Please design the seal between the crawler's lower hull and its deck. The joint is flat, 150 wide and 325 long outside. A lip 1.5 wide runs round the lower hull's edge and stops the deck 2.7 above the sealing land; the land reaches 8 in from the outside.

Eleven M3 screws pass through the joint, each in a round collar 7.5 in diameter and as high as the lip. Measured from the centre line and the nose edge, they stand at ±68 and 38, 112, 194 and 300; at ±16 and 318; and at 0 and 24. The land widens to 13.5 round each, and runs 10 wide from the front edge to the nose screw. Four locating tabs, 7 in diameter, drop through at ±63 and 12 or 313.

Both hull halves are printed and not truly flat. Screws get only 0.3 N m. It must keep out sewer water when the crawler floats. We need 100 a year.

Printed faces that aren't flat, and lightly tightened screws, call for something soft. Solid rubber would need far more force to follow the land, so I use closed-cell silicone foam, which also takes up hardly any water.

The sheet is 4 mm thick. In the 2.7 mm gap it loses 1.3 mm, about a third, and the lip and collars stop it there however hard a screw is turned.

The band is 6 mm wide: it starts 2 mm in from the hull's outside, which leaves 0.5 mm to the lip, and ends at the land's inner edge, clear of the four tabs. Round each screw a 13.5 mm pad surrounds the 7.5 mm collar, so that 3 mm of foam always passes on its inner side and water that comes down a screw hole stays outside the seal. A tongue 10 mm wide joins the nose screw's pad to the front band.

It is cut in one piece, because a glued joint in the ring would be the first place to leak.

The part in CadQuery (millimetres):

```python
"""Deck gasket. The origin lies on the centre line, 160 behind the nose edge and on the gasket's underside; the nose points to -y."""

import cadquery as cq

HULL_W, NOSE, TAIL = 150, -160, 165
WALL = 3
SEAL_LAND = 8
SEAL_LIP = 1.5
GASKET_T = 4
SCREW_X = 68
DECK_SCREWS = [(s * SCREW_X, y) for s in (-1, 1) for y in (-122, -48, 34, 140)] + [(s * 16, TAIL - 7) for s in (-1, 1)]
NOSE_SCREW = (0, NOSE + 24)
SEAL_CORNER_R = 4
DECK_PAD = 13.5
DECK_COLLAR = 7.5


def rounded_plate(inset, r):
    """The hull's outline, inset and with rounded corners, as thick as the gasket."""
    return (
        cq.Workplane("XY", origin=(0, (NOSE + TAIL) / 2, 0))
        .rect(HULL_W - 2 * inset, TAIL - NOSE - 2 * inset)
        .extrude(GASKET_T)
        .edges("|Z")
        .fillet(r)
    )


def seal_land(inset):
    """The band between lower hull and deck that the gasket lies on, with a pad round each screw."""
    pads = cq.Workplane("XY").pushPoints([*DECK_SCREWS, NOSE_SCREW]).circle(DECK_PAD / 2).extrude(GASKET_T)
    tongue_l = NOSE_SCREW[1] - NOSE - WALL
    tongue = cq.Workplane("XY").center(0, NOSE_SCREW[1] - tongue_l / 2).rect(10, tongue_l).extrude(GASKET_T)
    mouth = rounded_plate(SEAL_LAND, SEAL_CORNER_R).cut(pads).cut(tongue)
    return rounded_plate(inset, 1.5).cut(mouth)


gasket = (
    seal_land(SEAL_LIP + 0.5)
    .faces(">Z")
    .workplane(origin=(0, 0, GASKET_T))
    .pushPoints([*DECK_SCREWS, NOSE_SCREW])
    .hole(DECK_COLLAR)
)

result = gasket
```
